Twelve wound teeth, 30 degrees apart, form the stator of a small servo motor, and this sheet is one layer of a tooth in a 38 mm stack. From the motor's axis, the rotor needs a 33 mm bore, and a hot housing with a 56 mm seat is shrunk on outside with 0.09 mm of grip. Each tooth is wound alone, then joined to its neighbours, and the ring must hold together until it is in the housing; the coil with its film takes 7.5 mm along the tooth. An end insulator's 1 mm peg enters at 25.4 mm on the tooth's centreline, and a 1.5 mm pin in the housing reaches in to 26.8 mm. A tooth carries 0.25 mWb at its peak, at up to 400 Hz. A tooth's stack is 107 of these sheets and one end sheet, a part of its own, which takes the last pegs in openings right through it and has none itself, so that it parts one stack from the next. The yearly need is 25.7 million sheets, without the end sheets.

Flux that reverses at 400 Hz asks for thin, coated sheet, so I take 0.35 mm M270-35A, stamped in a progressive die. One tooth per sheet wastes less strip than a whole ring with a hole in it.

The tooth is 4.5 mm wide. With 37.8 mm of steel in the stack it carries 0.25e-3 / (0.0045 x 0.0378) = 1.5 T. The yoke narrows to 1.95 mm at the joints. With three phases it carries 0.25 / √3 = 0.144 mWb there, near 2 T, which is the price of the winding room. A 7 mm shoe keeps the coil in and leaves about 1.8 mm to the next shoe.

Two half-sheared pegs, 1.2 mm across and 0.2 mm high, lock each sheet into the pits of the next, so a stack leaves the die in one piece. A round tongue of 0.5 mm radius on one flank and a matching groove on the other form a dovetail, undercut about 0.12 mm a side. A 1.1 mm hole takes the insulator's peg, and a 1.6 mm notch in the back takes the pin.

The model, in CadQuery:

```python
"""Stator lamination."""

import math
import cadquery as cq

STATOR_D = 56
TEETH = 12
SHEET_T = 0.35
STATOR_BORE, SHRINK_GRIP = 33, 0.09  # 0.04 of the grip is left with the housing at 105 C
TOOTH_W, SHOE_W, SHOE_X, YOKE_X, SLOT_R = 4.5, 7, 17.45, 25.2, 0.3
TONGUE_R, TONGUE_AT, TONGUE_OUT = 0.5, 27.05, 0.75  # a round dovetail, so many degrees beyond the joint: it is undercut 0.12 a side
PEG_HOLE = 1.1
PEG_X = 25.4
INTERLOCK_D, INTERLOCK_H, INTERLOCK_GRIP, INTERLOCK_PLACES = 1.2, 0.2, 0.01, [(18.6, 0), (23, 0)]  # half-sheared pegs, each in the pit of the next sheet
STATOR_PIN_L = 3
NOTCH_W = 1.6
NOTCH_X = 26.7


def polar(radius, angle):
    return radius * math.cos(math.radians(angle)), radius * math.sin(math.radians(angle))


def tooth():
    half = 180 / TEETH
    outer_r = (STATOR_D + SHRINK_GRIP) / 2
    bore_r = STATOR_BORE / 2
    tip_x = math.sqrt(bore_r**2 - (SHOE_W / 2) ** 2)
    yoke_y = YOKE_X * math.tan(math.radians(half))

    notch = (
        cq.Workplane("XY")
        .box(STATOR_PIN_L, NOTCH_W, SHEET_T, centered=(False, True, False))
        .edges("|Z")
        .fillet(SLOT_R)
        .translate((NOTCH_X, 0, 0))
    )
    return (
        cq.Workplane("XY")
        .moveTo(tip_x, -SHOE_W / 2)
        .lineTo(SHOE_X, -SHOE_W / 2)
        .lineTo(SHOE_X, -TOOTH_W / 2)
        .lineTo(YOKE_X, -TOOTH_W / 2)
        .lineTo(YOKE_X, -yoke_y)
        .lineTo(*polar(outer_r, -half))
        .threePointArc((outer_r, 0), polar(outer_r, half))
        .lineTo(YOKE_X, yoke_y)
        .lineTo(YOKE_X, TOOTH_W / 2)
        .lineTo(SHOE_X, TOOTH_W / 2)
        .lineTo(SHOE_X, SHOE_W / 2)
        .lineTo(tip_x, SHOE_W / 2)
        .threePointArc((bore_r, 0), (tip_x, -SHOE_W / 2))
        .close()
        .extrude(SHEET_T)
        .edges("|Z")
        .filter(lambda e: 1 < abs(e.Center().y) < SHOE_W / 2 + 0.1)
        .fillet(SLOT_R)
        .pushPoints([polar(TONGUE_AT, TONGUE_OUT + half)])
        .circle(TONGUE_R)
        .extrude(SHEET_T)
        .pushPoints([polar(TONGUE_AT, TONGUE_OUT - half)])
        .circle(TONGUE_R + 0.02)
        .cutThruAll()
        .pushPoints([(PEG_X, 0)])
        .circle(PEG_HOLE / 2)
        .cutThruAll()
        .cut(notch)
    )


lamination = (
    tooth()
    .pushPoints(INTERLOCK_PLACES)
    .circle((INTERLOCK_D + INTERLOCK_GRIP) / 2)
    .extrude(SHEET_T + INTERLOCK_H)
    .pushPoints(INTERLOCK_PLACES)
    .circle(INTERLOCK_D / 2)
    .cutBlind(INTERLOCK_H)
)

result = lamination
```
